A welding positioner's tilting cradle needs a rest that stops it with the table level. Take the tilt axis and the inner face of the left side plate as datum.

The plate is 4.76 mm thick and has a 9 mm hole 93 mm behind the axis and 54 mm below it. A steel tab on the cradle comes down flat above that hole, its underside 41.5 mm below the axis. The tab is 28 mm wide, front to rear, and starts 5 mm from the plate. Screw heads under the cradle begin 24 mm from the plate, so stay short of them.

The cradle may press with 150 N m, which is 1.6 kN on the rest. It lands there several times a day. 300 a year.

From hole centre to tab is 12.5 mm, so a round pin of 25 mm touches at the right height without being turned to an angle. I saw it 20 mm long from bright free-cutting bar. That gives 15 mm of contact under the tab and stays 4 mm short of the screw heads.

One M8 screw from outside the plate holds it. The load sits 12.5 mm from the plate, so it tips the pin with 1.6 kN × 12.5 mm = 20 N m. A screw tightened to about 16 kN keeps a 25 mm face closed up to 16 kN × 25/8 = 50 N m. Friction at 0.12 holds 1.9 kN, a thin margin. If the pin did slip through the hole's 0.5 mm clearance, the table would sit 0.3° off level.

The tapping drill runs right through, with 18 mm of thread. Zinc plating keeps off rust.

CAD program (CadQuery, mm):

```python
"""Stop pin. With the table level, the cradle's tab rests on it. The origin is the hole's centre on the plate's inner face, and z points toward the cradle"""

import cadquery as cq

TAP_DRILL = 6.8
STOP_D = 25
STOP_L = 20
TAP = 8
TAP_DEPTH = 18

# threads lie at their major diameter
thread = cq.Workplane("XY").circle(TAP / 2).extrude(TAP_DEPTH)

result = (
    cq.Workplane("XY")
    .circle(STOP_D / 2)
    .circle(TAP_DRILL / 2)
    .extrude(STOP_L)
    .cut(thread)
)
```
